- First piece of screw blade beside the middle bearing of a conveyor for grain, meal or sand. It carries material past the bearing, in both directions of turning.
- Datum: the end of the screw's 60 mm pipe.
- Next blade: starts 195.4 mm along the pipe; left hand, 315 mm diameter and pitch, 4 mm sheet. The two must join without a step.
- Bearing: hangs in the stream on a 28 mm stem, centred 35 mm beyond the pipe's end. Pieces of 8 mm must pass between stem and blade.
- Trough: 172.5 mm inside radius.
- Load at a full-torque start: 0.47 kN square to the blade, 118 mm from the axis. A lump caught at the rim can take the whole 1,000 N m, or 6.3 kN.
- Sand at up to 60 °C.
- 240 a year.

The blade should come close to the bearing, or material will stand still there, but must not trap pieces against the stem. It starts 16 mm in from the pipe's end, which leaves 35 mm to the stem, four times the largest piece.

From there to the next blade is 179.4 mm, and at a pitch of 315 mm that is 205° of turn. Hand, diameter and 4 mm thickness match the next blade, so the two are butt-welded. The inner edge is 60.4 mm across and slides over the pipe.

The piece is laser-cut from S235 sheet and pressed to the helix. Its free end is cut square, to push lumps ahead instead of riding over them.

At a start the root sees 0.47 kN x 88 mm / 560 mm³ = 74 N/mm². A lump caught at the rim is worse. On the square end it puts 6.3 kN x sin 17.7° = 1.9 kN square to the sheet, and 1.9 kN x 127 mm / 560 mm³ = 430 N/mm² even if the whole root shares it; S235 yields at 235. On the blade's face, with 30° of friction, it is 6.3 kN x cos 30° / sin 47.7° = 7.4 kN. Such a jam will bend the blade, so the end and the gap to the stem must be checked after it, and a bent blade straightened or replaced.

CAD program (CadQuery, mm):

```python
"""Half flight. Begins a screw at the hanger. Its free end is square, so that it pushes lumps ahead and doesn't ride over them.

Z runs along the screw's axis toward the next blade, from the middle of the free end, 16 mm in from the pipe's end.
"""

from math import hypot, pi
import cadquery as cq

SCREW_D = 315
PITCH = 315
FLIGHT_T = 4
FLIGHT_PLAY = 0.2  # a side, to slide over the pipe
HALF_FLIGHT_ANGLE = 205  # of the short flight that begins a screw at the hanger
FLIGHT_GAP = 0.1  # root gap of the butt welds
PIPE_D = 60

turns = HALF_FLIGHT_ANGLE / 360

root, rim = PIPE_D / 2 + FLIGHT_PLAY, SCREW_D / 2
radii = [root * (rim / root) ** (k / 6) for k in range(7)]
upper = [(r, FLIGHT_T / 2 * hypot(1, PITCH / (2 * pi * r))) for r in radii]
lower = [(r, -z) for r, z in upper]

path = cq.Wire.makeHelix(PITCH, turns * PITCH, rim, lefthand=True)
flight = (
    cq.Workplane("XZ")
    .spline(upper)
    .lineTo(*lower[-1])
    .spline(lower[::-1])
    .close()
    .sweep(cq.Workplane(obj=path), isFrenet=True)
)

gap = cq.Workplane("XY").box(SCREW_D, FLIGHT_GAP, 4 * FLIGHT_T, centered=(False, True, True))
end_gap = gap.rotate((0, 0, 0), (0, 0, 1), -360 * turns).translate((0, 0, turns * PITCH))

result = flight.cut(gap).cut(end_gap)
```
